Twelve crawlers a year each carry a 0.4 kg plough nose on their front wall, and this piece joins the two; a knock of 100 N up the wall can hit the nose 229 mm ahead of that wall. They work in the flammable vapour of fuel tanks, so printed parts must be antistatic. Measured down from the body's middle and out from its belly, the wall has M4 threads at 41 and 69 mm, each at 22 and 70 mm, and the nose, whose root face stands 12 mm ahead of the wall, has a tenon 8.7 mm long that fills 32 to 78 mm and 4 to 90 mm but is hollow from 36 to 74 mm and from 12 to 82 mm, with M3 threads in both its ends at 36 and 64 mm, 7.65 mm ahead of the wall. A jack screw with a 9 mm head, turned by a 5 mm hexagon key from the outer end, must also rise 38 mm from the belly inside this piece, 6 mm ahead of the wall and 26 mm down, above a steel arm 12 mm wide that lies just under the belly's level.

A pocket, a deep stepped bore and cross holes in a block 12 mm thick suit powder-printed nylon of an antistatic grade, with no tooling for twelve a year.

The pocket takes the tenon with 0.3 mm of play all round. Two M3 screws at each end hold the nose, which comes off without touching the mount. With 0.2 mm of play in their 3.4 mm holes they meet a sideways knock first, and the pocket's walls only back them up. The knock also levers the nose about its upper edge, 30 mm down, and pulls each lower M3 screw forward with about 315 N, which shears the 2.65 mm of nylon ahead of its hole at 7.7 MPa. The pocket's floor is 3 mm thick and takes four M4 screws. The knock's 22.9 N m, about the mount's upper edge, pulls each lower screw with about 200 N. Under a 7.6 mm head that shears the floor at 2.8 MPa. Bending is worse: a strip 26 mm wide, held by the pocket's lower wall alone, 9.3 mm from the screw, would see 48 MPa, about all that printed nylon bears. The other walls share the pull, so the floor has to be tested under the knock too. If it cracks, a steel plate of 36 x 66 x 2 mm under all four heads, with screws 2 mm longer, spreads the pull.

The jack runs in a 9.6 mm bore that narrows to 6.5 mm for the key, so the screw cannot leave that way. A notch in the edge at the belly clears the jack's arm by 1 mm. The price is thin walls round the bore: 1.2 mm to the front, the back and the upper edge, and 0.9 mm to the pocket. An upward knock presses the tenon toward the thinnest one, so it has to be tested.

The model, in build123d:

```python
"""Nose mount. X runs aft, with the body's front wall at -160; Y runs up from the body's middle; Z runs outward, with the belly at 16."""

from functools import cache
from build123d import *

UP = (0, 1, 0)
OUT = (0, 0, 1)
IN = (0, 0, -1)
FORE = (-1, 0, 0)
CLEAR = {3: 3.4, 4: 4.5, 5: 5.5, 6: 6.6}
BODY_L = 320
BELLY = 16
FRONT_X = -BODY_L / 2
JACK_LEG_W = 12
JACK_LEG_PLAY = 1
JACK_AT = (FRONT_X - JACK_LEG_W / 2, -26)  # the jack screw's axis, inside the nose mount
JACK_BORE, JACK_BORE_TOP, JACK_KEY_HOLE = 9.6, 66, 6.5  # in the nose mount
NOSE_MOUNT_SCREWS = [(y, z) for y in (-41, -69) for z in (38, 86)]
NOSE_ROOT = -172
TENON_L, TENON_Y, TENON_Z, TENON_PLAY = 8.7, (-78, -32), (20, 106), 0.3
NOSE_SCREWS = (-36, -64)
NOSE_MOUNT_Y, NOSE_MOUNT_Z = (-84, -20), (12, 114)


def facing(at, way, x=None):
    return Plane(at, x_dir=x, z_dir=way).location


def turned(*points):
    """Revolves a profile of (radius, z) points about Z."""
    with BuildPart() as solid:
        with BuildSketch(Plane.XZ):
            Polygon(*points, align=None)
        revolve(axis=Axis.Z)
    return solid.part


def block(x, y, z):
    """A box between two X, two Y and two Z."""
    return Solid.make_box(*(max(span) - min(span) for span in (x, y, z)), Plane((min(x), min(y), min(z))))


@cache
def plain(d, depth):
    return turned((0, 0), (d / 2, 0), (d / 2, -depth), (0, -depth))


def holes(cutter, places):
    with Locations(*places):
        add(cutter, mode=Mode.SUBTRACT)


def on_top(points, z):
    return [facing((x, y, z), OUT) for x, y in points]


def from_below(points, z):
    return [facing((x, y, z), IN) for x, y in points]


def on_front(points, x=FRONT_X):
    return [facing((x, y, z), FORE, UP) for y, z in points]


screws = [(NOSE_ROOT + TENON_L / 2, y) for y in NOSE_SCREWS]
with BuildPart() as mount:
    add(block((NOSE_ROOT, FRONT_X), NOSE_MOUNT_Y, NOSE_MOUNT_Z))
    fillet(mount.edges().filter_by(Axis.X), 2)
    add(block((NOSE_ROOT, NOSE_ROOT + TENON_L + TENON_PLAY), *[(a - TENON_PLAY, b + TENON_PLAY) for a, b in (TENON_Y, TENON_Z)]), mode=Mode.SUBTRACT)
    holes(plain(CLEAR[4], 4), on_front(NOSE_MOUNT_SCREWS, FRONT_X - 4))
    holes(plain(CLEAR[3], NOSE_MOUNT_Z[1] - NOSE_MOUNT_Z[0]), on_top(screws, NOSE_MOUNT_Z[1]))
    add(block((NOSE_ROOT, FRONT_X), (JACK_AT[1] - JACK_LEG_W / 2 - JACK_LEG_PLAY, NOSE_MOUNT_Y[1]), (NOSE_MOUNT_Z[0], BELLY + JACK_LEG_PLAY)), mode=Mode.SUBTRACT)  # notch for the jack's arm
    holes(plain(JACK_BORE, JACK_BORE_TOP - BELLY), from_below([JACK_AT], BELLY))
    holes(plain(JACK_KEY_HOLE, NOSE_MOUNT_Z[1] - JACK_BORE_TOP), on_top([JACK_AT], NOSE_MOUNT_Z[1]))

result = mount.part
```
